A potentiometer measures the angle of a servo's output shaft, and this small part joins the two.
- The potentiometer's shaft is 3 mm thick and ends in two flats, 2 mm apart. It enters the output shaft from below by 2.7 mm.
- The output shaft is hollow there: 5.6 x 3.4 mm over the first 5 mm, then 4.72 x 2.92 mm for another 3.6 mm. The part has to stay fixed in this hole.
- It must turn the potentiometer both ways with at least 5 N mm and no play, as any play shows at the steering.
- The output shaft floats 0.2 mm endways. No more than 3 N of that may reach the potentiometer.
- Greased surroundings, warm from the motor.
- 20,000 a year.

No play means that the part must press on the flats all the time, so I make it a sprung fork. Acetal is springy and slides well, and the fork is moulded lying flat.

Each jaw is 1.2 mm thick and 3 mm wide, with a small pad near its tip. The pads stand 1.8 mm apart, so the 2 mm blade bends each jaw by 0.1 mm. Over the 4.25 mm from pad to root that gives 4.6 N. Acting at the edges of the flats, 1.1 mm from the middle, the two jaws hold 2 x 4.6 x 1.1 = 10 N mm. Sliding takes about 2 N.

The jaws are 4.8 mm across, which leaves them room to spring in the wide part of the hole. The head is 0.08 mm larger than its socket each way, and a window through it lets it give as it is pressed in. How much grip the warm plastic loses over the years has to be tested.

The model, in build123d:

```python
"""Drive insert. Drawn as moulded, lying flat, with the tips of its jaws at y = 0"""

from build123d import *

LEAD_IN = 0.3
INSERT_W = 4.8
INSERT_T = 3
INSERT_HEAD = 3.6
JAW_L, JAW_T, JAW_PAD, JAW_NIP = 5, 1.2, (0.5, 1), 0.1
BLADE_T = 2

outside, inside, grip, top = INSERT_W / 2, INSERT_W / 2 - JAW_T, BLADE_T / 2 - JAW_NIP, JAW_L + INSERT_HEAD
with BuildPart() as insert:
    with BuildSketch():
        with BuildLine():
            Polyline((0, JAW_L), (inside - LEAD_IN, JAW_L), (inside, JAW_L - LEAD_IN), (inside, sum(JAW_PAD)), (grip, JAW_PAD[1]), (grip, JAW_PAD[0]),
                     (grip + JAW_PAD[0], 0), (outside, 0), (outside, top - LEAD_IN), (outside - LEAD_IN, top), (0, top))
            mirror(about=Plane.YZ)
        make_face()
        with Locations((0, JAW_L + INSERT_HEAD / 2)):
            RectangleRounded(INSERT_W - 2 * JAW_T, INSERT_HEAD - 2 * JAW_T, LEAD_IN, mode=Mode.SUBTRACT)
    extrude(amount=INSERT_T / 2, both=True)
    chamfer(insert.edges().filter_by(Axis.X).group_by(Axis.Y)[-1], LEAD_IN)

result = insert.part
```
